- Sits inside a meter socket's jaw. It keeps the meter's blade from slipping past the jaw's open outer end, and holds the nut of the jaw's bolt.
- Datum: bolt axis; heights from the underside of the jaw's foot; "out" is toward the open end (mm).
- Jaw: foot 1.2 thick, 11 wide inside with 1 mm bends, 19 long, 29 high. A spring crosses it from height 8.0 up.
- Blade: 19 wide, centred on the bolt.
- Nut: square M5 weld nut, 9 wide, 4.2 high. The bolt is driven from below, so nut and guide mustn't turn.
- Insulator: a pocket 9.8 wide on the inner side; far wall 12.45 from the axis, rim 2 below datum, floor 5 below.
- 200,000 a year; damp air.

A single bent strip does both jobs. Its foot lies on the jaw's foot, one end turns up as the blade's stop, and the other turns down into the insulator's pocket.

The strip is 9.4 mm wide, which fits between the jaw's walls and in the pocket. At 1.5 mm thick, foot and nut end at height 6.9, about 1 mm under the spring. The upright tab stands 0.45 mm beyond the blade's edge and is as high as the jaw. The lower end is forked into two prongs, which reach 1.6 mm below the pocket's rim and stop the guide from turning with the bolt.

No current has to pass through it, so plain DC01 steel will do. It welds well to the nut and folds at a 1.2 mm radius on a multi-slide. Zinc goes on after welding.

CAD program (CadQuery, mm):

```python
"""Blade guide."""

import cadquery as cq

BEND_R = 1.2
M5_CLEAR = 5.5
JAW_T = 1.2
JAW_H = 29
GUIDE_T, GUIDE_W, PRONG_W, PRONG_X, PRONG_END, FORK_X, GUIDE_X = 1.5, 9.4, 2.3, -11.5, -3.6, -7, 10.7

half = GUIDE_T / 2
top = JAW_T + GUIDE_T
near = cq.selectors.NearestToPointSelector

guide = (
    cq.Workplane("XZ")
    .polyline([
        (PRONG_X - half, PRONG_END),
        (PRONG_X + half, PRONG_END),
        (PRONG_X + half, JAW_T),
        (GUIDE_X + half, JAW_T),
        (GUIDE_X + half, JAW_H),
        (GUIDE_X - half, JAW_H),
        (GUIDE_X - half, top),
        (PRONG_X - half, top),
    ])
    .close()
    .extrude(GUIDE_W / 2, both=True)
    # inside of the bends
    .edges(near((PRONG_X + half, 0, JAW_T)) + near((GUIDE_X - half, 0, top)))
    .fillet(BEND_R)
    # outside of the bends
    .edges(near((PRONG_X - half, 0, top)) + near((GUIDE_X + half, 0, JAW_T)))
    .fillet(BEND_R + GUIDE_T)
    .faces(">Z").edges("|X")
    .fillet(1.5)
)

fork = (
    cq.Workplane("XY")
    .pushPoints([(FORK_X - 10, 0)])
    .slot2D(20, GUIDE_W - 2 * PRONG_W)
    .extrude(JAW_H, both=True)
)
screw_hole = cq.Workplane("XY").circle(M5_CLEAR / 2).extrude(JAW_H, both=True)

result = guide.cut(fork).cut(screw_hole)
```
